Filling funnels and a solvent pot connect to G1 ball valves. We want one threaded neck for both jobs, four a machine, 240 a year. The valve's socket is threaded G1, 18 mm deep, with a 25 mm way through.

At its other end the neck is welded either to a funnel of 1 mm stainless sheet, whose flat bottom is 44 mm across with a 25 mm hole, or to a 6 mm stainless lid with a 25 mm hole. Thick resin has to run through without a ledge to collect on. The worst load is a 50 N knock on a funnel's rim, 250 mm above the weld when the neck stands on the lid. Resin, hardener and acetone all pass through it.

I turn it from stainless steel 304, which welds to both neighbours and stands the fluids. The bore is 25 mm from end to end, the same as the valve and the holes, so no edge stands into the flow; only the 2 mm gap at the bottom of the valve's socket can hold a little resin.

The weld end is a collar, 40 mm across and 6 mm long. It sits on the funnel's 44 mm flat with room for a small bead round it, and it keeps the heat away from the thread. A 4 mm relief follows, then 12 mm of G1 thread. Relief and thread together are 16 mm, so the collar meets the valve before the neck reaches the bottom of the 18 mm socket.

The relief is the weakest section, 29.8 mm outside and 25 inside. A 50 N knock at 250 mm gives at most 12.5 N m there, over about 1,330 mm³: 9 MPa. The thread's end is chamfered so that it starts easily by hand.

The part in CadQuery (millimetres):

```python
"""Short neck."""

import cadquery as cq

G1 = (33.249, 2.309)
NECK_D = 40
NECK_BORE = 25
NECK_THREAD = 16
NECK_SHORT = 6


def make_neck(length):
    """A G1 nipple that is welded on at z = 0."""
    r, top = G1[0] / 2, length + NECK_THREAD
    return (
        cq.Workplane("XZ")
        .polyline([
            (NECK_BORE / 2, 0),
            (NECK_D / 2, 0),
            (NECK_D / 2, length),
            (r - 1.7, length),
            (r - 1.7, length + 4),
            (r, length + 4),
            (r, top - 1.7),
            (r - 1.7, top),
            (NECK_BORE / 2, top),
        ])
        .close()
        .revolve(360, (0, 0, 0), (0, 1, 0))
    )


result = make_neck(NECK_SHORT)
```
